Each track wheel on our little tank needs a face that looks like a real tank wheel and also keeps the wheel on its axle. The wheel turns; the axle, an M4 socket screw, stands still. Its head is 7 mm across and 4 mm high, and bears on your part.

Measured inward from the track's outer edge, the bearing plane must be 12.8 mm deep. The wheel body has a recess 40.2 mm across and 1.4 mm deep at its edge, which slopes from an 18.9 mm radius to 6.6 mm deep at a 9.3 mm radius. In the middle is a bore of 11.33 mm, tapering slightly below 9.4 mm, with its floor at 14 mm.

When the robot skids, the wheel pushes outward on the head with up to 16 N while turning at 360 rpm. A hexagon key has to reach the screw. We'll want 12,000 a year.

Since the screw's head bears here, the dish is a working part as well as a face. It is a thin ABS moulding, parted round the middle of its rim.

The dish is 1.2 mm thick along the axis and follows the recess with a 0.2 mm gap; square to the cone that is 1.06 mm and 0.18 mm. Its 39 mm rim leaves a 0.6 mm seam that takes the gate mark. A cup in the middle goes down to the bore's floor. It is 11.4 mm across over its first 2.8 mm, 0.07 mm tight, and slimmer below, so it starts easily and grips only at the top.

The cup's 1.2 mm floor has a 4.5 mm hole. The head bears on the ring between 4.5 and 7 mm, 22.6 mm², so 16 N gives 0.7 MPa. It also rubs there: at 360 rpm the ring's mean diameter of 5.75 mm runs at 0.11 m/s, which makes 0.08 MPa·m/s. That is too much for dry ABS in a lasting skid, so the seat must be given silicone grease at assembly. The floor rests on the wheel body, so the push passes straight through it. The recess above is at least 8.4 mm wide down to its corner radius and clears the head and the key. A hub ring and six imitation bolt heads give the look.

The model, in build123d:

```python
"""Wheel dish. The wheel's face. Its cup is pressed into the wheel body; the axle's head sits in it and keeps the wheel on. z = 0 lies on the track's outer edge and +Z points outward, so depths are negative."""

import math
from build123d import *

M4_CLEAR = 4.5
DRAFT = 1
LEAD = 0.3
GRIP_L = 2.8
DISH_R, DISH_FLAT_R, DISH_RIM, DISH_FLOOR, DISH_T, DISH_LAND = 19.5, 9.3, 0, -5.2, 1.2, 0.6
HUB_RING_R, HUB_LIP_R, HUB_STEP, HUB_RECESS_R = 7.7, 5.4, 0.5, 4.5
HUB_BOLTS, HUB_BOLT_R, HUB_BOLT_D, HUB_BOLT_H = 6, 6.6, 1.5, 0.9
DISH_CUP_R = 5.7
CUP_RELIEF = 0.2
HEAD_SEAT = -12.8
CUP_END = HEAD_SEAT - DISH_T


def lean(height):
    """How far a drafted wall moves over that height."""
    return abs(height) * math.tan(math.radians(DRAFT))


def section(*corners):
    """Half section of a round piece from its corners (r, z), or (r, z, fillet radius)."""
    with BuildSketch(Plane.XZ) as half:
        with BuildLine():
            Polyline([c[:2] for c in corners], close=True)
        make_face()
        for r, z, radius in (c for c in corners if len(c) == 3):
            fillet(half.vertices().sort_by_distance((r, z, 0))[0], radius)
    return half.sketch


back, hub, lip, cup = DISH_FLOOR - DISH_T, DISH_FLOOR + HUB_STEP, DISH_FLOOR + 2 * HUB_STEP, DISH_CUP_R - CUP_RELIEF
with BuildPart() as dish:
    revolve(section(
        (HUB_RECESS_R, lip, 0.4), (HUB_LIP_R, lip, 0.3), (HUB_LIP_R, hub), (HUB_RING_R, hub, 0.3), (HUB_RING_R, DISH_FLOOR), (DISH_FLAT_R, DISH_FLOOR),
        (DISH_R - DISH_LAND, DISH_RIM), (DISH_R, DISH_RIM), (DISH_R, DISH_RIM - DISH_T), (DISH_R - DISH_LAND, DISH_RIM - DISH_T), (DISH_FLAT_R, back),
        (DISH_CUP_R, back), (DISH_CUP_R, back - GRIP_L), (cup, back - GRIP_L - LEAD), (cup - lean(CUP_END - back), CUP_END + LEAD),
        (cup - lean(CUP_END - back) - LEAD, CUP_END), (M4_CLEAR / 2, CUP_END), (M4_CLEAR / 2, HEAD_SEAT),
        (HUB_RECESS_R - 2 * lean(HEAD_SEAT - lip), HEAD_SEAT, 0.4)), Axis.Z)
    with BuildSketch(Plane.XY.offset(hub)):
        with PolarLocations(HUB_BOLT_R, HUB_BOLTS):
            Circle(HUB_BOLT_D / 2)
    extrude(amount=HUB_BOLT_H)
    fillet(dish.edges(Select.LAST).group_by(Axis.Z)[-1], 0.4 * HUB_BOLT_D)

result = dish.part
```
